- Guides the sliding stem of an edge probe and serves as the axle of a roller that runs along window frames.
- Datum: the stem's axis; z = 0 on the underside of the arm that holds the sleeve.
- Arm: a 6.92 mm bore, 5.5 long, going up from z = 0.
- Stem: ground steel, 2.5 mm, stroke 4. A flag on it must stop at z = 6.2 when the probe is out.
- Roller, PA6: bore 8.24, from z = -3.4 to -0.3; it must not drop off.
- Spring: 6 outside, 5.3 inside, upper end at z = -4.8.
- The probe's tip rises to z = -4.8 and stops there, with a rim of 9.8 to 12.3. Its hub rises to z = -6.8.
- Side load on the roller: up to 54 N, at z = -4.2.
- Wet, no lubrication.
- 200,000 a year.

A short guide would let the stem tilt and jam, so I use all the height there is. The bore runs from z = -6.6, just above the risen hub, to 6.2, where the flag lands. That is 12.8 mm, about five stem diameters, with 0.15 mm of play. Acetal slides on steel and on PA6 without grease and hardly swells when wet.

The lower end is a 5 mm nose that reaches into the spring and centres it. Above it a 10.8 mm flange does three jobs: the spring pushes on it, the tip's rim stops against it, and it keeps the roller on. The roller turns on the 8 mm body. The 7 mm neck is pressed into the 6.92 mm bore up to its shoulder.

At 54 N the neck sees 54 x 4.2 = 227 N mm, or about 7 MPa, which is low for acetal. A core pin from each mould half forms the long bore.

The part in CadQuery (millimetres):

```python
"""Probe sleeve. Guides the stem over 12.8, from a nose that reaches down into the spring.

Here z = 0 lies 14 below the arm's underside, which is at TOWER_Z.
"""

import cadquery as cq

TIP_Z = -0.5
TIP_TOP = 5.2
PROBE_TRAVEL = 4
TOWER_Z = 14
STEM_D, STEM_L, STEM_Z, STEM_SEAT = 2.5, 22, TIP_Z + 1.2, 2.5
FLAG_Z = STEM_Z + STEM_L - STEM_SEAT
GLIDE = 0.15
SLEEVE_D, SLEEVE_NECK, SLEEVE_NOSE, SLEEVE_Z = 8, 7, 5, STEM_Z + STEM_SEAT + PROBE_TRAVEL + 0.2
SPRING_ROOF = TIP_TOP + PROBE_TRAVEL


bore, nose, neck = (STEM_D + GLIDE) / 2, SLEEVE_NOSE / 2, SLEEVE_NECK / 2
sleeve = (
    cq.Workplane("XZ")
    .polyline([
        (bore + 0.2, SLEEVE_Z), (nose - 0.2, SLEEVE_Z), (nose, SPRING_ROOF), (5.4, SPRING_ROOF),
        (5.35, SPRING_ROOF + 1.2), (SLEEVE_D / 2, SPRING_ROOF + 1.2),
        (SLEEVE_D / 2 - 0.04, TOWER_Z), (neck, TOWER_Z), (neck, FLAG_Z - 0.3),
        (neck - 0.3, FLAG_Z), (bore, FLAG_Z), (bore, SLEEVE_Z + 0.2),
    ])
    .close()
    .revolve(360, (0, 0, 0), (0, 1, 0))
)

result = sleeve
```
